A toothed belt takes a robot's wrist drive from a short upright shaft to a larger wheel. This part is the driving wheel on that shaft.

- Belt: HTD profile, 5 mm pitch, 15 mm wide. The driven wheel has 38 teeth, 66.2 mm away, and should turn about 2.5 times slower.
- Shaft: 9.03 mm in diameter, with a key 3 mm wide that stands 1.2 mm proud.
- Height available: 16.5 mm, between two flanges 27 mm across that belong to the neighbours and guide the belt.
- Peak torque 3.2 N·m, reversing; belt pull 265 N.
- It must sit on the shaft without play.
- We have no gear-cutting machine.
- 150 a year.

Without a gear-cutting machine, the teeth have to come with the material. I saw the pinion from stock aluminium pulley bar with 15 teeth. That gives 38 / 15 = 2.53 to 1, and the belt wraps 148° of it, so six teeth share the pull.

The piece is 16.5 mm high and fills the space between the neighbours' flanges, which leaves the 15 mm belt 1.5 mm of side room. It needs no flanges of its own and stays a plain slice of bar.

The bore is reamed to 9 mm and presses on the shaft with 0.03 mm, so reversing does not rattle it. A lead-in at the top starts the press. The broached keyway is 3 mm wide and 1.4 mm deep, which leaves 0.2 mm above the key. The thinnest metal is between the keyway and the tooth groove over it, about 3 mm. One more tooth would lower the ratio to 2.4.

CAD program (CadQuery, mm):

```python
"""Intermediate pinion."""

import math
import cadquery as cq

LEAD_IN = 0.5
SPLINE_NUT = dict(length=50, tail=31, pcd=30)
HTD_5M = dict(pitch=5, back=1.17, land=0.57, tooth=((0.58, 1.94), (1.07, 1.61), (1.44, 0.97), (1.65, 0)), groove=(2.16, 1.48, 10, 0.48))
SECOND_BELT = dict(HTD_5M, small=15, large=38, teeth=54, width=15)  # 265 N of 270
ROLL_NUT_PULLEY = dict(belt=SECOND_BELT, height=16.5, skirt=6, recess=40, pcd=SPLINE_NUT["pcd"])
SHAFT_SEAT_D = 9
SHAFT_KEY = (3, 28, 1.8, 1.4)


def polar(radius, angle, centre=(0, 0)):
    return centre[0] + radius * math.cos(math.radians(angle)), centre[1] + radius * math.sin(math.radians(angle))


def pitch_r(belt, pulley):
    return belt[pulley] * belt["pitch"] / (2 * math.pi)


def tip_d(belt, pulley):
    return 2 * (pitch_r(belt, pulley) - belt["land"])


PINION_H = ROLL_NUT_PULLEY["height"]


def toothed(belt, pulley, height):
    """An HTD pulley: round grooves and rounded crests."""
    tip, (deep, radius, flank_angle, crest) = tip_d(belt, pulley) / 2, belt["groove"]
    foot = polar(radius, 90 + flank_angle)
    mouth = polar(deep, flank_angle, foot)
    groove = (
        cq.Workplane("XY")
        .moveTo(*foot)
        .lineTo(*mouth)
        .lineTo(mouth[0], -mouth[1])
        .lineTo(foot[0], -foot[1])
        .threePointArc((-radius, 0), foot)
        .close()
        .extrude(height)
        .val()
    )
    grooves = (
        cq.Workplane("XY")
        .polarArray(tip - deep + radius, 0, 360, belt[pulley])
        .eachpoint(lambda loc: groove.moved(loc))
    )
    return (
        cq.Workplane("XY")
        .circle(tip)
        .extrude(height)
        .cut(grooves)
        .edges("|Z")
        .filter(lambda e: math.hypot(e.Center().x, e.Center().y) > tip - 0.001)
        .fillet(crest)
    )


def keyed_bore(body, height):
    """It is pressed onto the intermediate shaft, top first."""
    keyway = cq.Workplane("XY").box(SHAFT_SEAT_D / 2 + SHAFT_KEY[3], SHAFT_KEY[0], height, centered=(False, True, False))
    return (
        body.faces(">Z")
        .workplane(origin=(0, 0, height))
        .cskHole(SHAFT_SEAT_D, SHAFT_SEAT_D + 2 * LEAD_IN, 90)
        .cut(keyway)
    )


pinion = keyed_bore(toothed(SECOND_BELT, "small", PINION_H), PINION_H)

result = pinion
```
